Hair and grit in a pool must not reach the lip seals of a pump shaft. Design the cover that closes the end of the seal housing.

The datum is the housing's end face. The housing is brass, 27.5 mm across there, with a 22 mm bore that has a small lead-in. The outer seal's face lies 3.5 mm down the bore. The shaft is 8 mm, passes through the middle and turns at 2,500 rpm. Above, the impeller's stem, about 13 mm across, turns with its end 4.3 mm from the datum.

The cover stands still and carries no load. It must go on after the seals, come off for their replacement, and never rub hard on the shaft. It is always in chlorinated water up to 35 °C. Plan for 50,000 a year.

With only 4.3 mm below a turning stem there is no room for screws, so the cover is a press fit. Acetal suits this: it grips by its own spring, takes up little water, and does no harm if the shaft touches it. Chlorine is its weak side, and slowly turns its surface chalky and brittle. The spigot is squeezed, not stretched, so it is slow to crack, but a new collar should go on with each new set of seals.

A spigot 3 mm long and 22.1 mm across presses into the 22 mm bore and stops 0.5 mm short of the seal. Its wall is 1.8 mm, thin enough to give. A cap 24.5 mm across rests on the housing's face and stands 3.3 mm high, which leaves 1.0 mm under the stem. If the press fit ever loosens, the stem stops the collar after that 1.0 mm, with most of the spigot still in the bore.

The shaft hole is 8.6 mm, a gap of 0.3 mm all round: free of the shaft, but too wide for hair, which is only 0.05 to 0.1 mm thick. Left open, it would let hair and fine grit pass to the seals. A smaller hole is no cure: at 8.1 mm the gap would be 0.05 mm, which the tolerances of moulding and shaft can use up, and the shaft would rub hard. Instead, a ring of polyester felt soaked in waterproof grease, 8 mm inside, 19 mm outside and 4 mm thick, is pressed up under the cap before the collar goes on. It touches the shaft only softly, follows it if it runs off centre, and ends 1.0 mm short of the seal. The collar is 18.5 mm wide inside at its mouth and 18.2 mm under the cap, so it squeezes the ring by 0.5 to 0.8 mm and holds it. The ring is bought ready cut, and the model below shows only the collar. Each new collar needs a new ring; how long one lasts in gritty water is still to be tried. The top's outer edge has a 1.2 mm radius. The mould parts at the shoulder, so it needs no slide.

CAD program (build123d, mm):

```python
"""Collar."""

from functools import cache
from build123d import *

RIB_ROOT = 1.2  # default radius in turned(); the collar does not use it
NOSE_BORE = 22
COLLAR_D, COLLAR_H, COLLAR_SPIGOT, COLLAR_WALL = 24.5, 3.3, 3, 1.8
SHAFT_D = 8


def turned(points, root=None, radius=RIB_ROOT):
    """The outline (r, z) revolved about z; the corner at root is rounded."""
    with BuildPart() as part:
        with BuildSketch(Plane.XZ) as side:
            Polygon(*points, align=None)
            if root:
                fillet(side.vertices().sort_by_distance((*root, 0))[0], radius)
        revolve(axis=Axis.Z)
    return part.part


@cache
def make_collar():
    """z = 0 lies on the housing's end face, and z points to the impeller. The impeller's stem keeps the collar from lifting out.
    A greased felt ring, 8 x 19 x 4, is pressed up under the cap; it is a piece of its own."""
    r, seat = COLLAR_D / 2, (NOSE_BORE + 0.1) / 2
    with BuildPart() as collar:
        add(turned([(SHAFT_D / 2 + 0.3, COLLAR_H), (r - 0.1, COLLAR_H), (r, 0), (seat, 0), (seat, 0.5 - COLLAR_SPIGOT), (seat - 0.3, -COLLAR_SPIGOT),
                    (seat - COLLAR_WALL, -COLLAR_SPIGOT), (seat - COLLAR_WALL - 0.15, COLLAR_H - COLLAR_WALL), (SHAFT_D / 2 + 0.3, COLLAR_H - COLLAR_WALL)]))
        fillet(collar.faces().sort_by(Axis.Z)[-1].outer_wire().edges(), 1.2)
    return collar.part


result = make_collar()
```
